The lower end of a valve's air cylinder needs a closure that also seals the piston's stem and mounts the cylinder on its neck. Heights are from the underside, which rests on the neck's 36 mm round top; four M4 screws come up there on a 23 mm circle and project 8 mm. A bronze bush, 13.96 mm in diameter, stands up 6 mm on the axis and guides the 9.96 mm stem. The stem's seal is a 10 x 2.5 mm O-ring. The barrel sits at 5 mm. It is 73.5 mm across with flats 53 mm apart, and has a 40 mm bore with a 1.5 mm long lead-in, and four M6 threads on a 60 mm circle. An air port opens into the bore between 16.5 and 19.5 mm, and the piston comes down to 20.5 mm. Air reaches 7 bar, which pulls with 860 N; temperature stays under 80 °C. We make 400 a year.

A 5 mm plate with the barrel's outline carries four 6.6 mm holes for the barrel's screws. A 39.92 mm spigot rises 10 mm into the bore and ends 1.5 mm below the air port.

The spigot's height makes room for two things from below. One is a 14 mm counterbore, 9.3 mm deep. The bush fills 6 mm and centres the base on the stem; the other 3.3 mm is the O-ring's groove, closed by the bush, so no internal groove has to be cut. The ring is squeezed about 19%. The other is the M4 threads, 9.5 mm deep. Their drill points stop 3 mm short of the pressurised face, and each screw carries only 215 N.

A groove for a 1.5 mm O-ring seals the spigot just past the barrel's lead-in. The part is turned from 6061-T6, then its flats and holes are milled. Anodising protects it from damp air.

The part in build123d (millimetres):

```python
"""Cylinder base."""

from math import cos, radians, sin
from build123d import *

PITCH = {2: 0.4, 3: 0.5, 4: 0.7, 5: 0.5, 6: 1, 9.73: 0.907}
CLEAR = {3: 3.4, 4: 4.5, 6: 6.6}
PLAY = 0.04  # running fits, off the shaft
EDGE = 0.4
AXIS_X = -12.5
STEM_LINK = 20
DRIVE = (AXIS_X, 105.5)
FORK = (AXIS_X, DRIVE[1] + STEM_LINK)


def polar(a, length, angle):
    return a[0] + length * cos(radians(angle)), a[1] + length * sin(radians(angle))


BELLOWS_L = 36
LIP_H = 1
STEM_D = 10
FORK_END = 4.5
FORK_L = 12
DISC_T = 2
STEM_Z = FORK[1] - FORK_END
DISC_Z = STEM_Z + FORK_L
BELLOWS_Z = DISC_Z + DISC_T + LIP_H
PLUG_Z = BELLOWS_Z + BELLOWS_L
BUSH_D = 14
BUSH_L = 20
BUSH_Z = PLUG_Z + LIP_H
NECK_CIRCLE = 23
BASE_Z = 187
END_T = 5
BARREL_D = 73.5
BARREL_FLATS = 53
TIE_CIRCLE = 60
CYLINDER = 40
BASE_SPIGOT = 10
BASE_THREAD = 9.5
END_RING = (37.5, 1.5)
STEM_RING = (10, 2.5)
GLAND = {1.5: 2, 2.5: 3.3, 3: 4}  # groove width by cord
END_RING_AT = 2.3
UP = (Align.CENTER, Align.CENTER, Align.MIN)


def ring_of(circle, count, start=0):
    return [polar((0, 0), circle / 2, start + 360 * k / count) for k in range(count)]


TIES, NECK_SCREWS = ring_of(TIE_CIRCLE, 4, 45), ring_of(NECK_CIRCLE, 4, 45)


def half_section(points):
    """The face to revolve about z, from pairs of diameter and height."""
    with BuildSketch(Plane.XZ) as section:
        Polygon(*[(d / 2, z) for d, z in points], align=None)
    return section.sketch


def flatted(diameter, flats, corner=0):
    """A circle with two flats: the outline of the barrel and of this base."""
    with BuildSketch() as outline:
        Circle(diameter / 2)
        Rectangle(2 * diameter, flats, mode=Mode.INTERSECT)
        if corner:
            fillet(outline.vertices().filter_by(lambda v: abs(v.Y) > 1), corner)
    return outline.sketch


def drilled_depth(size, thread):
    return thread + 2 * PITCH[size]


def tapped_hole(size, thread):
    """A blind tapped hole under z = 0, with its core hole and the drill's point."""
    core, depth = size - PITCH[size], drilled_depth(size, thread)
    with BuildPart() as hole:
        revolve(half_section([(0, 0), (size, 0), (size, -thread), (core, -thread), (core, -depth), (0, -depth - 0.3 * core)]))
    return hole.part


def make_sleeve(outside, bore, length):
    with BuildPart() as sleeve:
        Cylinder(outside / 2, length, align=UP)
        Hole(bore / 2)
    return sleeve.part


def ring_groove(ring, z):
    """The groove for an O-ring that seals in the cylinder's bore."""
    bore, cord = ring
    return Pos(Z=z - GLAND[cord] / 2) * make_sleeve(CYLINDER, bore, GLAND[cord])


SPIGOT_D = CYLINDER - 2 * PLAY
GLAND_DEPTH = BUSH_Z + BUSH_L + GLAND[STEM_RING[1]] - BASE_Z
STEM_HOLE = STEM_D + 0.2

with BuildPart() as base:
    extrude(flatted(BARREL_D, BARREL_FLATS), END_T)
    Cylinder(SPIGOT_D / 2, END_T + BASE_SPIGOT, align=UP)
    chamfer(base.edges().group_by(Axis.Z)[-1], EDGE)
    add(ring_groove(END_RING, END_T + END_RING_AT), mode=Mode.SUBTRACT)
    with Locations(Rot(X=180)):
        CounterBoreHole(STEM_HOLE / 2, BUSH_D / 2, GLAND_DEPTH)  # centres on the bush, which closes the stem's gland
    with Locations(*TIES):
        Hole(CLEAR[6] / 2)
    add([Location((x, y, 0), (180, 0, 0)) * tapped_hole(4, BASE_THREAD) for x, y in NECK_SCREWS], mode=Mode.SUBTRACT)

result = base.part
```
